A drone's motor pylon stands on a thin horizontal plate in a foam tail, and that plate is too limp by itself. Design the upright member that stiffens it; one stands on each side of the pylon, 800 a year.

Measure y aft from the wing's trailing edge and z from the ground, in mm. The plate's top is at z 29; it is 4 thick and may be slotted. In front stands a bulkhead, 3 thick, with its rear face at y -160; it may be slotted between z 36 and 52. The sloping deck above has its underside at z 60.5 at y -160 and z 33.4 at y -8, and wants support along its length. A carbon wing tube of 8 diameter crosses at y -100, z 34.5. Nothing may stand behind y -8.

Each member takes half of 24 N of thrust, which acts forward at z 75; the pylon's foot begins at y -77. Everything here is glued, in a dry space.

Half the thrust acts 46 mm above the plate: 12 N × 0.046 m = 0.55 N m. Height resists that best, so the web fills the whole wedge between plate and deck, 31 mm high at the bulkhead and 4 mm at the rear. At 3 mm thick, birch plywood is ample: even at the wing tube, where 11 mm of wood stand above the hole, 550 / (3 × 11² / 6) = 9 MPa.

It is laser-cut, so the sloping top edge costs nothing extra and gives the deck a gluing line.

Two tabs go down through the plate, 24 and 20 mm long, and a tenon 16 mm high enters the bulkhead. They set the web upright without a jig.

The wing tube passes through an 8.2 mm hole and is glued there, so the girder also rests on the tube. The hole comes within 1.4 mm of the web's lower edge. I put the front tab right under it, which leaves 5.4 mm of wood.

The model, in FreeCAD:

```python
"""Pylon web. Seen along x: (y, z). It stands on the pylon plate, carries the deck and hangs on the rear joiner."""

import FreeCAD as App
import Part
from FreeCAD import Vector
from math import atan2, cos, degrees, radians, tan

TOP_Z = 63  # top of the cover
WING_Z = 27  # flat underside of the wings
PLY, THICK_PLY = 3, 4  # frames and ribs; battery tray, pylon plate and spar ribs
SKIN = 1  # cover and deck
PLAY = 0.2  # round tenons, tubes and pieces that drop into a pocket
RIM_Z = TOP_Z - SKIN
SEAM_Y = -163  # between cover and deck
TAIL_TOP_Z = 33
DECK_SLOPE = degrees(atan2(RIM_Z - TAIL_TOP_Z, -SEAM_Y))
REAR_Y = SEAM_Y  # front face of the rear bulkhead
REAR_JOINER = (-100, 7.5, 8, 400)
PYLON_BASE_Z = 29
PLATE_ARM_YS = (-32, -8)
WEB_END_Y = PLATE_ARM_YS[1]
WEB_TABS, WEB_TENON_ZS = ((-112, -88), (-52, -32)), (36, 52)


def deck_z(y, below=0):
    """Height of the deck's top at y, or of a face that lies parallel below it."""
    return TAIL_TOP_Z - y * tan(radians(DECK_SLOPE)) - below / cos(radians(DECK_SLOPE))


back = REAR_Y + PLY
outline = [(back, PYLON_BASE_Z)]
for front, rear in WEB_TABS:
    outline += [
        (front, PYLON_BASE_Z),
        (front, PYLON_BASE_Z - THICK_PLY),
        (rear, PYLON_BASE_Z - THICK_PLY),
        (rear, PYLON_BASE_Z),
    ]
outline += [
    (WEB_END_Y, PYLON_BASE_Z),
    (WEB_END_Y, deck_z(WEB_END_Y, SKIN)),
    (back, deck_z(back, SKIN)),
    (back, WEB_TENON_ZS[1]),
    (REAR_Y, WEB_TENON_ZS[1]),
    (REAR_Y, WEB_TENON_ZS[0]),
    (back, WEB_TENON_ZS[0]),
    (back, PYLON_BASE_Z),
]
web = Part.Face(Part.makePolygon([Vector(y, z, 0) for y, z in outline])).extrude(Vector(0, 0, PLY))
joiner_hole = Part.makeCylinder((REAR_JOINER[2] + PLAY) / 2, PLY, Vector(REAR_JOINER[0], WING_Z + REAR_JOINER[1], 0))

result = web.cut(joiner_hole)
Part.show(result)
```
